- Ceiling of a robot's loading bay: carries the door's bearing and drive above, the bay's liner below, and the console.
- 1,500 a year. Datum: robot's axis; the door is toward −y.
- Uprights beneath, M6: (±156, ±60). They also set how truly the door runs in its track.
- Door bearing housing at the centre: pilot 31.8 mm, four M4 at (±16.6, ±16.6).
- Console posts, M6 from below: (±102, 156), (128, −48). A 100 N push arrives 120 mm higher.
- M4: liner (±153, ±25); sensor panel (±48, 148); door motor (−9, 57), (19, 57). Lock, stops, switches, lamp, camera, guard and back panel also need M4 or M3.
- Cable trunk: 32 mm opening at (72, 114).
- The door leaf passes outside it at radius 197.
- Hands reach into the bay from the door side, and should have headroom there.

Nearly everything here is screwed to one face or the other of the same plate, so threads settle it: 23 M4 and six M3. Six millimetres of aluminium give M4 eight turns. At this height in the robot, steel would weigh three times as much where it tips most easily.

The plate is laser-cut, then tapped and drilled in one jig. The uprights' holes are only 6.2 mm for M6 and are drilled in that jig with the threads, so the door's axis stays where the track expects it. The console's holes are an easy 6.6.

The outline is a circle of radius 190, inside the door leaf, cut straight at y = 160. Two round lobes hold the rear console posts.

On the door side a wide notch takes the edge back to y = −110 on the centre line. A hand and a tall packet can then enter without meeting a ceiling at the mouth.

The part in CadQuery (millimetres):

```python
"""Top plate."""

import math
import cadquery as cq

NOTCH_Y, EAR, NOTCH_MOUTH = -110, (93, -76), (176, -190)
DOOR_TRAVEL = 90
TIER_T = 6  # slit roof, bay deck and top plate: aluminium, thick enough to tap
DECK_Z = 238
UPRIGHT_L = 307
HIGH_UPRIGHTS = [(x, y) for x in (-156, 156) for y in (-60, 60)]
BAY_DECK_Z = DECK_Z + UPRIGHT_L + TIER_T
TOP_PLATE_Z, TOP_PLATE_R = BAY_DECK_Z + UPRIGHT_L + TIER_T, 190
FASCIA_LUGS = [(-48, 148), (48, 148)]
CONSOLE_POSTS = [(-102, 156, 95), (102, 156, 95), (128, -48, 60)]  # x, y, length; their screws are reached from the bay
SERVICE_SCREWS = [(-90, 70), (90, 70)]
GUARD_SCREWS = [(-119, -94), (0, -100), (119, -94)]
GUARD_SPRUE, GUARD_SPRUE_ROOM = (20, -98), 8  # its stub stands in a hole of the top plate, which the guard's foot covers
BAY_EARS = [(x, y) for x in (-153, 153) for y in (-25, 25)]
CLOSE_HOLE = 6.2  # drilled in a jig, for the high uprights
HOUSING_PCD = 47
HOUSING_HOLE = 32
CARRIER_HALF = 36
ARM_W = 25
BOLT_T = 10
LOCK = (105, -ARM_W / 2 - 0.5 - BOLT_T / 2)
LOCK_SCREWS = [(LOCK[0] + x, LOCK[1]) for x in (-16, 16)]
MOTOR_X = 16  # off the middle, so that the open door clears the motor's end
GEARBOX_X = -11
MOTOR_BRACKET_X = MOTOR_X + GEARBOX_X
MOTOR_FEET = [(MOTOR_BRACKET_X + x, 57) for x in (-14, 14)]
STOP_R = 72
BUFFER_D = 15
LIMITS = [(96, ARM_W / 2 - 2.5, 180), (-36, 21.5, -121)]  # x, y, turn. The arm half covers the first 1.5 degrees from home, when the door's edge is behind the jamb
LIMIT_HOLES = [(-4.5, -16), (4.5, -16)]
LAMP_Y, LAMP_SCREW_X = -36, 112
LAMP_LEAD, LAMP_HOLE = (76, LAMP_Y + 20), 12
CAMERA_FEET = [(-18, 135), (18, 135)]
GROMMET_HOLE = 32
TRUNK = (72, 114)


def polar(bearing, r):
    return cq.Vector(r * math.sin(math.radians(bearing)), -r * math.cos(math.radians(bearing)), 0)


def level(z):
    return cq.Workplane("XY", origin=(0, 0, z))


def make_notch():
    """The notch of the top plate, under the console's."""
    (ear_x, ear_y), (far_x, far_y) = EAR, NOTCH_MOUTH
    return (
        level(TOP_PLATE_Z)
        .moveTo(-ear_x, ear_y)
        .threePointArc((0, NOTCH_Y), EAR)
        .lineTo(far_x, far_y)
        .lineTo(far_x, -260)
        .lineTo(-far_x, -260)
        .lineTo(-far_x, far_y)
        .close()
        .extrude(-TIER_T)
        .edges("|Z")
        .edges(">Y")
        .fillet(8)
    )


def square(pitch, x=0, y=0):
    return [(x + u * pitch / 2, y + v * pitch / 2) for u in (-1, 1) for v in (-1, 1)]


def pair(x, y=0):
    return [(-x, y), (x, y)]


def stop_places():
    """The two rubber buffers that the door's carrier meets at the ends of its travel."""
    edge = -CARRIER_HALF - DOOR_TRAVEL
    far = polar(edge, STOP_R) + polar(edge - 90, BUFFER_D / 2)
    return [(STOP_R, (ARM_W + BUFFER_D) / 2), (far.x, far.y)]


LIMIT_SEATS = [cq.Location((x, y, 0), (0, 0, 1), turn) for x, y, turn in LIMITS]
LIMIT_SCREWS = [(seat * cq.Location((x, y, 0))).toTuple()[0][:2] for seat in LIMIT_SEATS for x, y in LIMIT_HOLES]
HOUSING_SCREWS = square(HOUSING_PCD / math.sqrt(2))
TAPS = [
    (4, [*FASCIA_LUGS, *BAY_EARS, *HOUSING_SCREWS, *MOTOR_FEET, *CAMERA_FEET, *GUARD_SCREWS, *SERVICE_SCREWS, *LOCK_SCREWS, *stop_places()]),
    (3, [*LIMIT_SCREWS, *pair(LAMP_SCREW_X, LAMP_Y)]),
]


def make_top_plate():
    front_y = 160
    front_x = math.sqrt(TOP_PLATE_R**2 - front_y**2)
    plate = (
        level(TOP_PLATE_Z)
        .moveTo(-front_x, front_y)
        .threePointArc((0, -TOP_PLATE_R), (front_x, front_y))
        .close()
        .extrude(-TIER_T)
        .pushPoints([post[:2] for post in CONSOLE_POSTS[:2]])
        .circle(10)
        .extrude(-TIER_T)
        .cut(make_notch())
        .edges("|Z")
        .filter(lambda e: -150 < e.Center().y < -120)
        .fillet(8)
    )
    holes = [(CLOSE_HOLE, HIGH_UPRIGHTS), (6.6, [post[:2] for post in CONSOLE_POSTS]), (HOUSING_HOLE, [(0, 0)]), (GROMMET_HOLE, [TRUNK]), (LAMP_HOLE, [LAMP_LEAD]), (GUARD_SPRUE_ROOM, [GUARD_SPRUE])]
    for d, places in [*holes, *TAPS]:
        plate = plate.pushPoints(places).hole(d)
    return plate


result = make_top_plate()
```
